The lower forearm of a robot's right arm holds two wrist drives and the wrist's hinge. Datum: wrist roll axis along y; x toward the body, y back, z up the arm.

- Above: a tube, bore 52, outside 60 mm, ending at z 141, with four M3 screws at z 146, 45° from the axes. A drive's plug, under 21 mm across, hangs in its middle; cables leave at the back and front.
- Drives: 36 mm across, at z 113 and 73, mounting faces at y 10.5, bodies in front. Turning hubs, 20 mm. Four M2 threads on a 30 mm circle: the lower at 45°, the upper at 33° from x.
- Wrist link: 11 mm space along y, on a fixed 4 mm pin. Its lever, 22 mm long and 9.3 mm thick, with an eye 13 mm thick in its last 8 mm, swings about 55° each way on the side away from the body.
- A cover needs M3 threads at x ±21, y -6.5, z 93.
- At the pin: up to 1000 N along z with both rods at their peak, 36 N sideways.
- 100 a year.

The swinging lever needs the outer side free, so the hinge hangs on a single tongue along the inner side. It is 7 mm thick and 20 mm deep. The pin's load acts 17.5 mm beside its middle: 1000 x 0.0175 + 36 x 0.043 = 19 N m, or 117 MPa of bending on a section modulus of 163 mm³, and the straight pull adds 7 MPa. That is low for 7075, and one milled piece keeps hinge and drives in line.

At the pin a slot of 11 mm leaves two cheeks of 4.5 mm, and the pin is pressed into both.

The block above is 42 mm wide. Its two 36.05 mm bores leave 3 mm at the sides and 4 mm between them. The cover's threads sit at that level, near the sides, where the round bores leave more metal. A 2.5 mm lip takes the drives' screws.

The top is a 52 mm spigot, 10 mm long, hollowed to 21 mm for the plug. Two open slots, 9 mm wide, let cables be laid in sideways.

CAD program (CadQuery, mm):

```python
"""Right forearm frame."""

import math
import cadquery as cq

WRIST_Z = 853
PLAY = 0.05
PRESS = 0.02
LEAD_IN = 0.5  # chamfer at a seat's mouth
PITCH = {3: 0.5}
CLEAR = {2: 2.2}
SUNK_HEAD = 2.24  # ISO 10642 head diameter, in thread diameters

WRIST_OD = 36
WRIST_LIP = 2.5  # thickness of the link's wall in front of the mounting face
WRIST_LIP_BORE = 22
WRIST_MOUNTS = (4, 2, 30)  # count, thread, circle
ARM_OD = 52
SLEEVE_D = 56
SLEEVE_COLLAR = 60
PLUG = 10
FOREARM_Z = 1061
FOREARM_SLEEVE = 67
FOREARM_SCREWS = 45
FRAME_POCKET, FRAME_WAY, FRAME_WAYS = 21, 9, (90, -75)  # round the yaw drive's plug; width and angles of the open slots that its cables are laid in
FRAME_TOP, FRAME_BACK, FRAME_HALF = FOREARM_Z - FOREARM_SLEEVE - WRIST_Z, 13, 10
FRAME_FRONT = [(-21, FRAME_TOP), (-21, -7, 6), (7, -7, 6.9), (7, 7, 6.9), (-14, 7, 4.5), (-14, 50, 8), (21, 50, 12), (21, FRAME_TOP)]  # a third number is the corner's radius
WRIST_SLOT = (5, 14, -9.5)  # its roof under the tongue, its roof over the pin, and the step between them
WRIST_FRAMES = [(113, 192), (73, 0)]  # height and angle of each drive
WRIST_GAP = 5.5
WRIST_BUSH_D = 4
COVER_SCREW_AT = (-6.5, 93)


def tapped(body, at, outward, x, m, depth):
    """A blind thread, with the core hole drilled on past the tap."""
    place = cq.Workplane(cq.Plane(origin=at, xDir=x, normal=outward))
    return body.copyWorkplane(place).cboreHole(m - PITCH[m], m, depth, depth + 2 * PITCH[m])


def wrist_slot(roof, x0):
    """The room for the wrist's fork, from x0 on."""
    return (
        cq.Workplane("XY")
        .box(100, 2 * WRIST_GAP, 40, centered=(False, True, False))
        .edges("|X")
        .fillet(4.2)
        .translate((x0, 0, roof - 40))
    )


def make_left_forearm_frame():
    """Carries the two wrist drives, and the wrist's fork on a tongue along its inner side."""
    forearm = (
        cq.Workplane("XZ", origin=(0, FRAME_BACK, 0))
        .polyline([corner[:2] for corner in FRAME_FRONT])
        .close()
        .extrude(FRAME_HALF + FRAME_BACK)
    )
    for x, z, radius in FRAME_FRONT[1:-1]:
        corner = cq.selectors.NearestToPointSelector((x, (FRAME_BACK - FRAME_HALF) / 2, z))
        forearm = forearm.edges(corner).fillet(radius)

    forearm = forearm.cut(
        cq.Workplane("XY").box(100, 10, 100, centered=(True, False, False)).translate((0, FRAME_HALF, -58))
    )
    forearm = forearm.cut(wrist_slot(WRIST_SLOT[0], -50)).cut(wrist_slot(WRIST_SLOT[1], WRIST_SLOT[2]))

    # The end that goes into a sleeve, with its shoulder on FRAME_TOP
    plug = (
        cq.Workplane("XY", origin=(0, 0, FRAME_TOP - 2))
        .circle((SLEEVE_D - 1) / 2)
        .extrude(2)
        .faces(">Z")
        .workplane()
        .circle(ARM_OD / 2)
        .extrude(PLUG)
        .faces(">Z")
        .edges()
        .chamfer(LEAD_IN)
    )
    forearm = forearm.union(plug)
    for k in range(4):
        angle = math.radians(FOREARM_SCREWS + 90 * k)
        u, v = math.cos(angle), math.sin(angle)
        at = (ARM_OD / 2 * u, ARM_OD / 2 * v, FRAME_TOP + PLUG / 2)
        forearm = tapped(forearm, at, (u, v, 0), (0, 0, 1), 3, 7)

    # The bores that centre the drives, and the walls that they are screwed to
    seat, depth = WRIST_OD + PLAY, FRAME_HALF + FRAME_BACK - WRIST_LIP
    count, m, circle = WRIST_MOUNTS
    for z, turn in WRIST_FRAMES:
        forearm = (
            forearm.copyWorkplane(cq.Workplane("XZ", origin=(0, -FRAME_HALF, z)))
            .cskHole(seat, seat + 2 * LEAD_IN, 90, depth)
            .copyWorkplane(cq.Workplane("XZ", origin=(0, -FRAME_HALF, z)))
            .hole(WRIST_LIP_BORE, depth + WRIST_LIP)
        )
        x_dir = (math.cos(math.radians(turn)), 0, math.sin(math.radians(turn)))
        face = cq.Plane(origin=(0, FRAME_BACK, z), xDir=x_dir, normal=(0, 1, 0))
        forearm = (
            forearm.copyWorkplane(cq.Workplane(face))
            .polarArray(circle / 2, 180 / count, 360, count)
            .cskHole(CLEAR[m], SUNK_HEAD * m, 90, WRIST_LIP)
        )

    bush = WRIST_BUSH_D - PRESS
    forearm = forearm.copyWorkplane(cq.Workplane("XZ", origin=(0, -FRAME_HALF, 0))).cskHole(
        bush, bush + 2 * LEAD_IN, 90, 2 * FRAME_HALF
    )

    forearm = forearm.cut(
        cq.Workplane("XY", origin=(0, 0, FRAME_TOP + 1)).circle(FRAME_POCKET / 2).extrude(20)
    )
    inner, outer = FRAME_POCKET / 2, SLEEVE_COLLAR / 2
    for angle, floor in zip(FRAME_WAYS, (FRAME_TOP + 1, FRAME_TOP - 2)):
        forearm = forearm.cut(
            cq.Workplane("XY", origin=(0, 0, floor))
            .transformed(rotate=(0, 0, angle))
            .center((inner + outer) / 2, 0)
            .slot2D(outer - inner + FRAME_WAY, FRAME_WAY)
            .extrude(20)
        )

    for way in (-1, 1):
        at = (way * FRAME_FRONT[-1][0], *COVER_SCREW_AT)
        forearm = tapped(forearm, at, (way, 0, 0), (0, 1, 0), 3, 7)
    return forearm


result = make_left_forearm_frame().mirror("YZ")
```
